This is the axle of a small thumb lever. It passes through two fixed steel cheeks, each 1.2 mm thick, with their outer faces 18 mm apart. Between them are the lever's two ears, each 2 mm thick, with outer faces 15 mm apart. All four holes are 1.8 mm and in line.

The lever rocks by 19 degrees, many times a day, without oil. The worst press puts 104 N across the axle, shared by the two sides. The lever must keep turning freely, and the axle must never work its way out. Nobody needs to take it apart. Both ends can be seen and touched, so they should be low and smooth. The yearly quantity is 10,000.

A joint that is never undone suits a rivet. The pin is cold headed from 304 stainless wire, which is ductile enough to be flared and needs no plating.

It is 1.7 mm thick, so it has 0.1 mm of play in the holes. Each side carries 52 N on 2.3 mm², a shear stress of only 23 MPa. Bending is the harder load. The middles of ear and cheek are 1.9 mm apart, which makes 99 N·mm on a section modulus of 0.48 mm³, or about 205 MPa. Fully annealed 304 yields at about that stress, so the wire must be lightly drawn heading wire with a yield point of at least 300 MPa, which can still be flared.

One end has a head 2.6 mm across and 0.6 mm high, with a bevelled rim. The other end is hollow, 1 mm across. It is made straight, 1.7 mm thick, to pass through the holes; it then stands 0.7 mm out of the cheek, and its hollow is 1.1 mm deep. Once the pin is in place, this thin end is flared to 2.3 mm over the cheek. That leaves it 0.3 mm high with a hollow 0.7 mm deep, as the program draws it. Because only the hollow end is formed, setting it takes little force, and the cheeks aren't squeezed onto the lever.

The solid part runs through both ears and most of the second cheek, so the hollow doesn't weaken the loaded sections.

The part in OpenSCAD (millimetres):

```openscad
// Pivot pin, drawn as set. Headed at -z; the hollow end at +z is flared over the cheek.

$fn = 96;

lever_t = 2;
ear_root = 4.5;
ear_bend = 1;
pivot_d = 1.7;
pivot_flare = [2.3, 0.3];
pivot_hollow = 1;
bracket_t = 1.2;
bracket_in = ear_root + ear_bend + lever_t + 0.3;
bracket_out = bracket_in + bracket_t;

// A solid about z through [diameter, z] points.
module turned(profile) {
    rotate_extrude()
        polygon([for (p = profile) [p[0] / 2, p[1]]]);
}

function pivot_profile(tail) =
    let (d = tail[0], h = tail[1], z = bracket_out)
    [
        [0, -z - 0.6],
        [2.2, -z - 0.6],
        [2.6, -z - 0.4],
        [2.6, -z],
        [pivot_d, -z],
        [pivot_d, z],
        [d, z],
        [d, z + h],
        [pivot_hollow, z + h],
        [pivot_hollow, z - 0.4],
        [0, z - 0.4]
    ];

turned(pivot_profile(pivot_flare));
```
